One finger should open the lid of a pool robot; this piece keeps it shut. Datum: x from the robot's middle, z from the tracks' underside, y across, in mm.

It is fixed inside the lid to two bosses at y ±14, x 102.5, z 246.7, with 2.9 mm screws that run outward and up at 44°. The finger reaches it through an opening in the lid's top, y ±26, x 55.5 to 82.5, where the skin is 2.5 thick. It holds on to the fixed spine's edge: a wall from x 43.5 to 45.6 whose lower end is at z 261, between y ±34, bevelled on the outside.

The lid must click shut when it is pressed down. The opening may not leak water, as that would bypass the filters. Tipped over, the lid pulls on the catch with about 3 N. Wet, chlorinated, some thousands of operations. 80,000 a year.

Catch, spring and button can be one piece if the material stands repeated bending. Acetal does, and needs no metal spring that could rust.

A leaf 2.2 mm thick and 40 mm wide runs from the screws to a barb behind the spine's wall, which it overlaps by 1.9 mm. The free stretch behind the button, 13.6 mm long, does the bending. A full press of 6.5° strains it by 1.1 × 0.113 / 13.6 = 0.9%.

To let go, the barb has to drop 1.9 mm. That takes about 6 N at the barb, twice what the tipped lid pulls, and some 10 to 15 N at the finger. The barb's nose slopes, so it dives under the wall as the lid comes down.

The button is a raised rim round a dished middle. The rim stands 0.3 mm proud of the lid and 0.7 mm clear of the opening. Below it a flange, 58 mm wide, lies close under the skin and covers the gap against leaks.

The part in build123d (millimetres):

```python
"""Lid catch. A leaf spring with a dished button, whose flange shuts the lid's window from below; its barb hooks behind the spine's edge."""

import functools
import math
from build123d import *

WALL = 2.5
DRAFT = 0.6  # degrees, where a call gives no other
LAP = 0.2
SMALL_CLEAR = 3.2
CUT = Mode.SUBTRACT
SPINE_X = 46
CREST = [(0, 277.5), (47, 276.5), (80, 273.5), (105, 266), (127, 251), (154, 221), (181, 184), (199, 155), (219, 120)]
CROWN, CREASE_Y, BAND_Y, BAND_DEPTH = 9.5, 132, 48, 8
FACET = [(137, 3, 13), (150, 15, 48), (160, 42, 76)]  # y, and its drop under the crease on top and on the slope
SKIRT_Y, SKIRT_Z, SKIRT_DRAFT = 166.2, 85, 0.9
MOUTH_X, MOUTH_Z, MOUTH_ANGLE = 152, 86, 44
BUTTON_Y, BUTTON_ENDS = 26, [(82.5, 265.5), (55.5, 268)]
CATCH_Y, KEEPER_Z, CATCH_SCREW_Y, CATCH_SCREW_DEPTH, CATCH_SCREW_S = 20, 261, 14, 150, 76
MOUTH_WAY = Vector(math.cos(math.radians(MOUTH_ANGLE)), 0, math.sin(math.radians(MOUTH_ANGLE)))
MOUTH = Plane((MOUTH_X, 0, MOUTH_Z), (0, -1, 0), (-MOUTH_WAY.Z, 0, MOUTH_WAY.X))  # x across, y up the lid's mouth, z into the lid
LID_PULL = Plane(MOUTH.origin, (0, 1, 0), MOUTH_WAY)  # x across, y into the lid, z along the lid's pull


def outline(points, grow=0.0, z=0.0):
    """A sketch through corners (x, y) or (x, y, radius), grown all round, at height z."""
    spots = [Vector(p[0], p[1], z) for p in points]
    hand = math.copysign(1, sum(a.cross(b).Z for a, b in zip(spots, spots[1:] + spots[:1])))
    turns = []
    for k, spot in enumerate(spots):
        a, b = (spot - spots[k - 1]).normalized(), (spots[(k + 1) % len(spots)] - spot).normalized()
        spot = spot + Vector(a.Y + b.Y, -a.X - b.X) * (hand * grow / (1 + a.dot(b)))
        angle = math.atan2(a.cross(b).Z, a.dot(b))
        radius = max(points[k][2] + grow * hand * math.copysign(1, angle), 0.3) if len(points[k]) > 2 else 0
        leg, sag = radius * math.tan(abs(angle) / 2), radius * (1 / math.cos(angle / 2) - 1)
        turns.append([spot - a * leg, spot + (b - a).normalized() * sag, spot + b * leg] if radius else [spot])
    edges = []
    for this, following in zip(turns, turns[1:] + turns[:1]):
        edges += [Edge.make_three_point_arc(*this)] if len(this) > 1 else []
        edges.append(Edge.make_line(this[-1], following[0]))
    return Face(Wire(edges))


def both(half):
    """The corners of a symmetric outline from those of its right half."""
    return half + [(-p[0], *p[1:]) for p in half[::-1] if p[0]]


def rect(x0, x1, y0, y1, radius=0):
    return [(x, y, radius) if radius else (x, y) for x, y in ((x0, y0), (x1, y0), (x1, y1), (x0, y1))]


def profile(points):
    """A sketch of (radius, z) corners, to be revolved about Z."""
    return Plane.XZ * outline(points)


def ruled(sketches):
    """A ruled loft through sketches, whose flat sides are true planes."""
    faces = Solid.make_loft([sketch.outer_wire() for sketch in sketches], ruled=True).faces()
    return Solid(Shell([Face(face.outer_wire()) if face.is_planar else face for face in faces])).fix()


def drafted(points, start, end, grow=0.0, draft=DRAFT):
    """A drafted extrusion: full size at start, and shrinking toward end."""
    loss = abs(end - start) * math.tan(math.radians(draft))
    return ruled([outline(points, grow, start), outline(points, grow - loss, end)])


def feature(solids, on=Plane.XY, mode=Mode.ADD):
    """Adds or cuts solids in the piece being built, on one plane or on several."""
    add([plane.location * solid for plane in (on if isinstance(on, list) else [on]) for solid in solids], mode=mode)


def pad(points, start, end, at=((0, 0),), on=Plane.XY, mode=Mode.ADD, grow=0.0, draft=DRAFT):
    """Feature: a drafted extrusion of an outline, at each spot (x, y) or (x, y, turn)."""
    solid = drafted(points, start, end, grow, draft)
    feature([Location((*spot[:2], 0), spot[2] if len(spot) > 2 else 0) * solid for spot in at], on, mode)


def hole(diameter, start, end, at=((0, 0),), on=Plane.XY, lead=0.0):
    """Feature: a straight pin hole, with a lead-in at its start."""
    r, way = diameter / 2, math.copysign(1, end - start)
    mouth = [(r + lead, start), (r, start + way * lead)] if lead else [(r, start)]
    solid = Solid.revolve(profile([(0, start), *mouth, (r, end), (0, end)]), 360, Axis.Z)
    feature([Pos(*spot) * solid for spot in at], on, CUT)


def pair(x, y):
    return [(x, y), (-x, y)]


def ease(x, start, end):
    t = min(max((x - start) / (end - start), 0), 1)
    return t * t * (3 - 2 * t)


def dome_section(x, top, slope, grow):
    """The dome across x: the sunken middle band, the crown, the crease, the facet and the skirt."""
    band = BAND_DEPTH * ease(abs(x), 28, 52) * (1 - ease(abs(x), 75, 200))
    band_y, crease, steep = BAND_Y - 10 * ease(abs(x), 80, 200), top - CROWN, min(abs(slope) / 1.3, 1)
    skirt = lambda z: (SKIRT_Y - (z - SKIRT_Z) * math.tan(math.radians(SKIRT_DRAFT)), z)
    crown = lambda y: (y, top - CROWN * (y / CREASE_Y) ** 2.4)
    half = [(y, crown(y)[1] - band) for y in (0, band_y - 16, band_y - 7, band_y - 4)]
    half += [crown(y) for y in (band_y + 4, band_y + 7, band_y + 16, 98, CREASE_Y - 12, CREASE_Y - 4, CREASE_Y)]
    half += [(y, crease - low - (high - low) * steep) for y, low, high in FACET]
    half += [skirt(crease - drop - 17 * steep) for drop in (72, 88, 104)] + [skirt(-40)]
    poles, moved = [Vector(y, z) for y, z in both(half)], []
    poles = poles[len(half):] + poles[:len(half)]
    for k, pole in enumerate(poles):
        way = ((poles[min(k + 1, len(poles) - 1)] - pole).normalized() if k < len(poles) - 1 else Vector()) + ((pole - poles[k - 1]).normalized() if k else Vector())
        normal = Vector(-way.Y, way.X).normalized()
        spot = pole + normal * (grow * math.hypot(1, normal.Y * slope))
        moved.append(Vector(x, spot.X, spot.Y if 0 < k < len(poles) - 1 else pole.Y))
    spans = len(poles) - 3
    curve = Edge.make_bspline(moved, [0] * 3 + list(range(spans + 1)) + [spans] * 3, 3)
    return Wire([curve, Edge.make_line(moved[-1], moved[0])])


@functools.cache
def dome(grow=0.0, middle=False):
    """The body's skin as one solid, grown or shrunk by a wall: the front lid's stretch, or the stretch round the spine."""
    crest = Edge.make_spline([Vector(*p) for p in CREST], tangents=[Vector(1, 0), Vector(*CREST[-1]) - Vector(*CREST[-2])])
    steps, sections = 36, []
    for k in range(-7, 8) if middle else range(3, steps + 1):
        spot, way = crest.position_at(abs(k) / steps), crest.tangent_at(abs(k) / steps)
        sections.append(dome_section(math.copysign(spot.X, k), spot.Y, way.Y / way.X, grow))
    return Solid.make_loft(sections)


def across(points, reach=230, grow=0.0):
    """A side-view outline, carried straight across the robot."""
    return Plane.XZ * drafted(points, -reach, reach, grow, 0)


def catch_window(grow=0.0):
    """Cut along the lid's pull."""
    near, far = (LID_PULL.to_local_coords(Vector(x, 0, z)).Y for x, z in BUTTON_ENDS)
    return LID_PULL * drafted(rect(-BUTTON_Y, BUTTON_Y, near, far, 6), 40, 90, grow, 0)


def catch_line():
    """The middle line of the catch's leaf, from its root under the lid's bosses to its barb."""
    root = [LID_PULL.from_local_coords((0, CATCH_SCREW_DEPTH + step, CATCH_SCREW_S - 1.1)) for step in (-6, 9)]
    return [(p.X, p.Z) for p in root] + [(84.5, 260.5), (66, 263.1), (50, 264.2), (49.6, KEEPER_Z - 1.5), (38.6, KEEPER_Z - 1.5)]


spots = [Vector(*p) for p in catch_line()]
ways = [(b - a).normalized() for a, b in zip(spots, spots[1:])]
sides = [Vector(a.Y + b.Y, -a.X - b.X) * (1.1 / (1 + a.dot(b))) for a, b in zip(ways[:1] + ways, ways + ways[-1:])]
upper, lower = [tuple(p + s)[:2] for p, s in zip(spots, sides)], [tuple(p - s)[:2] for p, s in zip(spots, sides)]
face, (tip, level) = SPINE_X - WALL - 0.4, catch_line()[-1]
barb = [(face, level + 1.1), (face, KEEPER_Z + 1.9), (face - 0.8, KEEPER_Z + 1.9), (tip, level - 1.9), (tip, level - 3.1), (tip + 1.6, level - 3.1), (face, level - 1.1)]  # its nose dives under the keeper as the lid comes down
with BuildPart() as catch:
    pad(upper[:-1] + barb + lower[-2::-1], 0, CATCH_Y, on=[Plane.XZ], draft=0.5)
    flange = [*((x, z + 0.3) for x, z in lower[2:4]), (48.6, lower[4][1] + 0.3), (48.6, 270), (lower[2][0], 270)]
    add(Plane.XZ * drafted(flange, 0, BUTTON_Y + 3) & dome(-WALL - LAP))
    mirror(about=Plane.XZ)
    add((catch_window(-0.7) - catch_window(-3)) & dome(0.3) & across([*catch_line()[2:4], (45, 264.5), (45, 275), (90, 275)]))  # the button's rim
    hole(SMALL_CLEAR, CATCH_SCREW_S + 1, CATCH_SCREW_S - 4, pair(CATCH_SCREW_Y, CATCH_SCREW_DEPTH), LID_PULL)

result = catch.part
```
